Between a servo and the crank that it turns sits this lever, which must push the crank one way by direct contact, but pull it the other way only through a stretched rubber ring. It turns on a 5.06 mm plastic journal, in the 1.7 mm between two thrust washers. Angles are counted from the ring's post, which it carries 24 mm from the axis on an M2 screw. The servo rod's pin, also M2, is 22 mm out at 120°. The crank has a post of 7 mm diameter, 24 mm out, which stands at −72° when the lever pushes it and moves away from there when the ring stretches. The ring runs between the posts, just above the lever. It pulls 28 N; the rod pushes back about as hard, and pulls with about 41 N if the crank jams. One per aircraft makes 100 a year.

All forces act level and close to the lever, so a flat plate does it: 1.5 mm of 7075-T6, with 0.2 mm of play between the washers. I laser-cut the outline, then drill, ream and tap the holes in one jig, since a laser edge is no bearing and the three holes must keep their distances.

The two arms taper from 5.4 to 2.8 mm. At the edge of the 10 mm hub the rod's arm is 4.8 mm wide. A jam bends it there with about 41 × 17 = 700 N mm, or 120 MPa.

A strut 2.4 mm wide runs from the ring's post straight toward the crank's post and ends 3.5 mm from its centre, on its surface. It lies right under the line of the ring's pull, so the ring squeezes it and doesn't bend it sideways. Nothing holds its end, and the post can leave when the ring gives. The bore is 5.1 mm, which leaves 0.04 mm to turn.

CAD program (FreeCAD, mm):

```python
"""Saver lever, with the ring's side up. The ring's post stands at 105 degrees here, and the rod's pin 120 degrees further on, at 225."""

import math
import FreeCAD as App
import Part
from FreeCAD import Vector


def polar(radius, angle):
    a = math.radians(angle)
    return Vector(radius * math.cos(a), radius * math.sin(a), 0)


def bearing_of(v):
    return math.degrees(math.atan2(v.y, v.x))


M2 = 2
CRANK_EYE = 5.6
ROD_PIN_R, ROD_PIN_WAY = 22, 225  # from the x axis
SAVER_R = 24
SAVER_WAY = 33
SAVER_SPAN = 72
LEVER_T = 1.5
LEVER_HUB = 10
LEVER_BORE = 5.1
LEVER_ARM = (5.4, 2.8)
LEVER_STRUT = 2.4
SPOOL_RIM = 7
CRANK_POST, LEVER_POST, ROD_PIN = polar(SAVER_R, SAVER_WAY), polar(SAVER_R, SAVER_WAY + SAVER_SPAN), polar(ROD_PIN_R, ROD_PIN_WAY)
LEVER_PINS = [LEVER_POST, ROD_PIN]
ORIGIN, Z = Vector(0, 0, 0), Vector(0, 0, 1)


def spoke(to, widths):
    """A tapered arm from the centre to an eye."""
    root, tip = (w / 2 for w in widths)
    points = [Vector(0, -root, 0), Vector(to.Length, -tip, 0), Vector(to.Length, tip, 0), Vector(0, root, 0)]
    arm = Part.Face(Part.makePolygon(points + points[:1])).extrude(Z * LEVER_T)
    eye = Part.makeCylinder(CRANK_EYE / 2, LEVER_T, Vector(to.Length, 0, 0))
    return arm.fuse(eye).rotated(ORIGIN, Z, bearing_of(to))


def lever_blank():
    """One arm for the servo rod and one for the ring; from that a strut runs under the ring, up to the crank's post."""
    arms, chord = [spoke(at, LEVER_ARM) for at in LEVER_PINS], CRANK_POST - LEVER_POST
    hub = Part.makeCylinder(LEVER_HUB / 2, LEVER_T)
    strut = Part.makeBox(chord.Length - SPOOL_RIM / 2, LEVER_STRUT, LEVER_T, Vector(0, -LEVER_STRUT / 2, 0))
    strut.Placement = App.Placement(LEVER_POST, App.Rotation(Z, bearing_of(chord))) * strut.Placement
    return hub.multiFuse(arms + [strut]).removeSplitter()


lever = lever_blank().cut(Part.makeCylinder(LEVER_BORE / 2, LEVER_T + 2, Vector(0, 0, -1)))
for pin in LEVER_PINS:
    lever = lever.cut(Part.makeCylinder(M2 / 2, LEVER_T + 2, pin - Z))

result = lever.removeSplitter()
Part.show(result)
```
